Each of the 48 slots in a 400 V motor's stator needs a closure that keeps the wires in and insulates them from the iron at the slot's mouth, 288,000 a year, in a winding that reaches 130 °C and is varnished afterwards. The core is 120 mm long with a bore radius of 58 mm, and the mouth is 2.5 mm wide out to radius 59 mm. Inside lies an open insulating liner that starts at radius 59.85 mm and stands out 5 mm at each end; its inner faces are 3.34 mm apart there and 3.88 mm apart at radius 64 mm, and the closure slides in lengthwise over the wires.

A flat strip would leave a path along its edges from wire to iron. I fold a cap instead: its two legs run down inside the liner to radius 64 mm and lap it by about 4 mm.

Class F polyester laminate 0.25 mm thick is stiff enough to push in lengthwise and takes little room from the copper. It is good for 155 °C, while plain polyester film, at about 130 °C, would have no margin here. It is cut with a steel rule and folded hot over a form, which suits a long piece of constant section. The legs spread with the slot, with 0.05 mm of play a side. At 3.75° a side that play alone would let the cap sink 0.76 mm toward the bore, but its back is 3.3 mm wide and lands on the edges of the 2.5 mm mouth after about 0.14 mm, so the cap cannot fall through.

Its rounded back dips slightly into the mouth but stays about 0.56 mm short of the bore, or 0.42 mm when it rests on those edges, clear of the rotor. At 130 mm it is as long as the liner, so the lap continues past both ends of the core.

The model, in build123d:

```python
"""Slot wedge."""

import math
from build123d import *

CORE_L = 120
SLOTS = 48
SLOT_STEP = 360 / SLOTS
TOOTH = 3.9
SLOT_FLOOR = 77.5
LINER_T = 0.25
LINER_PLAY = 0.05
CUFF = 5
LINED = 2 * LINER_PLAY + LINER_T  # from the iron to what lies inside the liner
WEDGE_CENTRE, WEDGE_END = 60.2, 64  # a cap of the liner's laminate, whose legs lap the liner's by 4


def polar(radius, angle):
    return radius * math.cos(math.radians(angle)), radius * math.sin(math.radians(angle))


def slot_side(r, inset=0):
    """Half the width of a slot between parallel teeth."""
    half = math.radians(SLOT_STEP / 2)
    return r * math.tan(half) - (TOOTH / 2 + inset) / math.cos(half)


SLOT_CENTRE = (SLOT_FLOOR + TOOTH / 2) / (1 + math.sin(math.radians(SLOT_STEP / 2)))  # of its round bottom


def slot_radius(centre, inset):
    """Of the round that touches both sides of a slot, so far inside the iron."""
    return centre * math.sin(math.radians(SLOT_STEP / 2)) - TOOTH / 2 - inset


def slot_filling(end, inset, centre=SLOT_CENTRE):
    """A slot's section, so far inside the iron: square at the radius end, and round about the radius centre."""
    radius = slot_radius(centre, inset)
    x, y = polar(radius, 90 + SLOT_STEP / 2)
    with BuildSketch() as filling:
        with BuildLine():
            sides = Polyline((centre + x, y), (end, slot_side(end, inset)), (end, -slot_side(end, inset)), (centre + x, -y))
            ThreePointArc(sides @ 1, (centre + math.copysign(radius, centre - end), 0), sides @ 0)
        make_face()
    return filling.sketch


with BuildPart() as wedge:
    extrude(slot_filling(WEDGE_END, LINED, WEDGE_CENTRE), amount=CORE_L + 2 * CUFF, dir=(0, 0, 1))
    extrude(slot_filling(WEDGE_END + 1, LINED + LINER_T, WEDGE_CENTRE), amount=CORE_L + 2 * CUFF, dir=(0, 0, 1), mode=Mode.SUBTRACT)

result = wedge.part
```
